The last bending link of a welding robot houses the motor that turns the tool. Datum: bend axis (y) and tool axis (x) cross at 0.

- Left: reducer output Ø44 at y 37, six M4 threads on Ø28. The input shaft's 16 × 5 mm bearing lies just inside that face.
- Right: hollow journal, flange seat at y −39, pilot Ø38 × 4, four M3 on Ø48. Leads enter through it and need an M4 clip.
- Motor: 40 mm square, 104 long, flange at x 70, pilot Ø30 × 2.5, two M4 on Ø46.
- Tool reducer: seat at x 84, pilot Ø30 × 3, eight M3 on Ø55; a 20 × 30 × 7 seal lies between it and the motor.
- A lid closes the rear at x −52, four M3 at 66 × 72.
- The fork's cheeks stand at y ±41, its cross wall at x −104.
- Zero marks, with z up: J5, the bend axis, takes a Ø4 pin through the left cheek at x −45, z 22; J6, the tool axis, takes a 6 mm key in notches at the top of the nose and of the Ø72 tool flange.
- Loads: 29 N m about y, 150 N at x 122.
- Yearly: 300.

The motor is the largest thing inside and has to come out for service, so the body is a box open at the rear, with a 56 × 70 mm room. It is 78 mm wide, which leaves 2 mm to each cheek, and 84 mm high.

The sides are 11 mm thick, because reducer and journal bolt to them; top and bottom are 7 mm. At peak each of the six output screws must hold 29 / (6 × 0.014) = 345 N by friction. They go in from the right, through the journal's Ø38 bore, before the journal is fitted.

The nose wall is 14 mm thick. One Ø30 bore through it takes motor pilot, seal and reducer pilot, 12.5 mm in all, so the motor and its reducer share one line. The small bearing's seat and the output's Ø44 recess are likewise bored together.

A cored box suits a sand casting in A356; the seats are milled afterwards. A lug inside carries the clip, a Ø4 hole in the left face takes the zero pin, and a 6 mm notch in the nose's rim takes the key.

The model, in CadQuery:

```python
"""Wrist body."""

import math
import cadquery as cq

STOCK = 3  # machining stock on castings
DRAFT = 1.2
LEAD = 0.5  # lead-in chamfer
TIGHT = 0.006
PITCH = {3: 0.5, 4: 0.7, 5: 0.8, 6: 1, 8: 1.25, 10: 1.5, 12: 1.75}
CLEAR = {3: 3.4, 4: 4.5, 5: 5.5, 6: 6.6, 8: 9, 10: 11, 12: 13.5}
ZERO_KEY, ZERO_L, ZERO_PIN = 6, 7, 4  # an axis is at zero when a gauge key lies in the notches of both its links; J5 takes a pin

WRIST_MOTOR_FRAME, WRIST_MOTOR_PILOT, WRIST_MOTOR_PCD = 40, 30, 46
J5_PILOT_BEARING = (8, 16, 5)
WAVE_OUT = 44
J5_OUT_PCD = 28
J6_UNIT_PCD = 55
J5_ZERO_AT = (-45, 22)
J5_OUT_Y = 37
WRIST_W, WRIST_H, WRIST_R, WRIST_REAR, WRIST_SQUARE = 78, 84, 8, -52, 60
WRIST_ROOM, NOSE_X, NOSE_R, J6_MOTOR_X = (56, 70), 84, 36, 70
WRIST_CAP_PITCH = (66, 72)
TRUNNION_PILOT = 38
TRUNNION_PCD = 48
WRIST_LUG_X, WRIST_LUG, WRIST_LUG_AT = (-46, -34), (12, 8), (-7, 29.5)  # for the clip that holds the J6 leads in the wrist
FLANGE_D = 72
POINT = 0.3  # a twist drill's point, in diameters

J5_PILOT_Y = J5_OUT_Y - J5_PILOT_BEARING[2]
WRIST_IN = WRIST_ROOM[0] / 2


def turned(mouths, profile):
    """Revolves a closed profile of (radius, level) about the normal at each mouth."""
    tool = cq.Workplane("XZ").polyline(profile).close().revolve(360, (0, 0, 0), (0, 1, 0)).val()
    return mouths.eachpoint(lambda at: tool.moved(at), True)


def bore(mouth, d, depth, lead=LEAD):
    """A round seat, cut from its mouth."""
    r = d / 2
    return turned(mouth, [(0, 0), (r + lead, 0), (r, -lead), (r, -depth), (0, -depth)])


def drill(mouths, d, depth, pitch=0):
    """Like blind holes: reamed or tapped (`pitch`)."""
    core, drilled = round(d - pitch, 2), depth + 2.5 * pitch
    profile = [
        (0, 0),
        (d / 2, 0),
        (d / 2, -depth),
        (core / 2, -depth),
        (core / 2, -drilled),
        (0, -drilled - POINT * core),
    ]
    return turned(mouths, list(dict.fromkeys(profile)))


def tapped(mouths, size, depth):
    return drill(mouths, size, depth, PITCH[size])


def wrist_body():
    side, top = WRIST_W / 2, WRIST_H / 2 + 0.5
    edge = top - side * math.tan(math.radians(DRAFT))
    rear = cq.Workplane("YZ", origin=(WRIST_REAR, 0, 0))
    body = (
        rear.polyline([(0, top), (side, edge), (side, -edge), (0, -top), (-side, -edge), (-side, edge)])
        .close()
        .extrude(NOSE_X - WRIST_REAR)
    )
    rounded = (
        cq.Workplane("YZ", origin=(WRIST_REAR - 5, 0, 0))
        .rect(2 * (side + STOCK) + 1, WRIST_H + 2)
        .extrude(NOSE_X - WRIST_REAR + 10)
        .edges("|X")
        .fillet(WRIST_R + STOCK)
    )
    nose = (
        cq.Workplane("XY")
        .polyline([
            (WRIST_REAR - 5, 0),
            (WRIST_REAR - 5, 60),
            (WRIST_SQUARE - 6, 60),
            (WRIST_SQUARE + 2, WRIST_H / 2 - 1),
            (NOSE_X + 5, NOSE_R),
            (NOSE_X + 5, 0),
        ])
        .close()
        .revolve(360, (0, 0, 0), (1, 0, 0))
    )
    return body.intersect(rounded).intersect(nose)


def wrist_room():
    start = WRIST_REAR - 5
    room = (
        cq.Workplane("YZ", origin=(start, 0, 0))
        .rect(*WRIST_ROOM)
        .extrude(J6_MOTOR_X - STOCK - start)
        .edges("|X")
        .fillet(12)
    )
    taper = (
        cq.Workplane("XY")
        .polyline([
            (start - 5, 0),
            (start - 5, 50),
            (WRIST_SQUARE - 12, 50),
            (WRIST_SQUARE + 4, 32),
            (J6_MOTOR_X, 31),
            (J6_MOTOR_X, 0),
        ])
        .close()
        .revolve(360, (0, 0, 0), (1, 0, 0))
    )
    (y, z), (width, height) = WRIST_LUG_AT, WRIST_LUG
    bottom = z - height / 2
    lug = (
        cq.Workplane("YZ", origin=(WRIST_LUG_X[0], y, (bottom + WRIST_H / 2) / 2))
        .rect(width, WRIST_H / 2 - bottom)
        .extrude(WRIST_LUG_X[1] - WRIST_LUG_X[0])
        .edges("|X")
        .fillet(3)
    )
    return room.intersect(taper).cut(lug)


wrist = wrist_body().cut(wrist_room())

# J6 motor seat and nose bore
nose = cq.Workplane("YZ", origin=(NOSE_X, 0, 0))
motor_seat = (
    cq.Workplane("YZ", origin=(J6_MOTOR_X, 0, 0))
    .rect(WRIST_MOTOR_FRAME + 4, WRIST_MOTOR_FRAME + 4)
    .extrude(-STOCK - 1)
    .edges("|X")
    .fillet(5.5)
)
wrist = wrist.cut(motor_seat).cut(bore(nose, WRIST_MOTOR_PILOT, NOSE_X - J6_MOTOR_X))

# J5 output seat, pilot bearing and its relief
wrist = (
    wrist.cut(bore(cq.Workplane("ZX", origin=(0, WRIST_W / 2, 0)), WAVE_OUT, WRIST_W / 2 - J5_OUT_Y))
    .cut(bore(cq.Workplane("ZX", origin=(0, J5_OUT_Y, 0)), J5_PILOT_BEARING[1] - TIGHT, J5_PILOT_BEARING[2], 0.3))
    .cut(cq.Workplane("ZX", origin=(0, J5_PILOT_Y, 0)).circle((J5_PILOT_BEARING[1] - 2.5) / 2).extrude(-1))
)

# Trunnion seat
trunnion = cq.Workplane("XZ", origin=(0, -WRIST_W / 2, 0))
wrist = wrist.cut(bore(trunnion, TRUNNION_PILOT, WRIST_W / 2 - WRIST_IN + 1))

# Zero notch in the rim of the nose
notch_r = FLANGE_D / 2 - 5
wrist = wrist.cut(
    cq.Workplane("YZ", origin=(NOSE_X, 0, notch_r + 1.5 * ZERO_KEY))
    .slot2D(3 * ZERO_KEY, ZERO_KEY, 90)
    .extrude(-ZERO_L)
)

# J5 output screws, spot-faced from inside
j5_out = cq.Workplane("XZ", origin=(0, WRIST_IN + 1, 0)).polarArray(J5_OUT_PCD / 2, 30, 360, 6)
wrist = wrist.cut(j5_out.circle(CLEAR[4] / 2).extrude(-(J5_OUT_Y - WRIST_IN - 1))).cut(j5_out.circle(8 / 2).extrude(2))

# J6 motor threads, right through the nose
wrist = wrist.cut(
    nose.polarArray(WRIST_MOTOR_PCD / 2, 135, 360, 2).circle(4 / 2).extrude(-(NOSE_X - J6_MOTOR_X))
)

# Zero pin and blind threads
zero_pin = cq.Workplane("ZX", origin=(J5_ZERO_AT[0], WRIST_W / 2, J5_ZERO_AT[1]))
cap = cq.Workplane("ZY", origin=(WRIST_REAR, 0, 0)).rarray(WRIST_CAP_PITCH[1], WRIST_CAP_PITCH[0], 2, 2)
clip = cq.Workplane("ZY", origin=(WRIST_LUG_X[0], *WRIST_LUG_AT))
wrist = (
    wrist.cut(drill(zero_pin, ZERO_PIN, 7))
    .cut(tapped(trunnion.polarArray(TRUNNION_PCD / 2, 45, 360, 4), 3, 6.5))
    .cut(tapped(nose.polarArray(J6_UNIT_PCD / 2, 22.5, 360, 8), 3, 6))
    .cut(tapped(cap, 3, 8))
    .cut(tapped(clip, 4, 7))
)

result = wrist
```
